- A sensor pod has a cable exit on each side, and only one is used. This part shuts the other against dust.
- Opening: 10 mm high and 5.5 mm along the travel, through a 2 mm aluminium wall. Three sides are pod; the fourth is the flat plastic plate that the pod is screwed against.
- Just inside the wall, a ledge 1 mm high stands up from that plate.
- The outside should stay free of anything proud.
- Temperature to 65 °C, shaking at several g, no liquid.
- Yearly need: 300.

Since the pod is screwed down against the fourth side, the opening itself can squeeze a soft block. The plug is a plain rectangle of EPDM, which stands 65 °C easily.

It is cut 11.1 × 6.1 mm for an opening of 10 × 5.5 mm, so it is compressed by about a tenth both ways and seals on all four sides. At 1.5 mm it is thinner than the 2 mm wall. Rubber keeps its volume, so the squeeze thickens it to about 1.85 mm (1.5 × 11.1 × 6.1 / (10 × 5.5)): set flush inside, it still lies about 0.15 mm below the outer surface. The plate's ledge backs the edge next to it, and a little adhesive holds it to the pod while the pod is off and when the carriage shakes.

A laser cuts it from sheet, so 300 a year need no die.

The model, in FreeCAD:

```python
"""Blanking plug."""

import FreeCAD as App
import Part
from FreeCAD import Vector

NOTCH_L, NOTCH_H = 5.5, 10  # a cable exit on each hand
BLANK_T = 1.5
SQUEEZE = 0.1  # of the plug's free size, taken up by the opening


def unsqueezed(size):
    return round(size / (1 - SQUEEZE), 1)


length, width = unsqueezed(NOTCH_H), unsqueezed(NOTCH_L)
plug = Part.makeBox(length, width, BLANK_T, Vector(-length / 2, -width / 2, 0))

result = plug
Part.show(result)
```
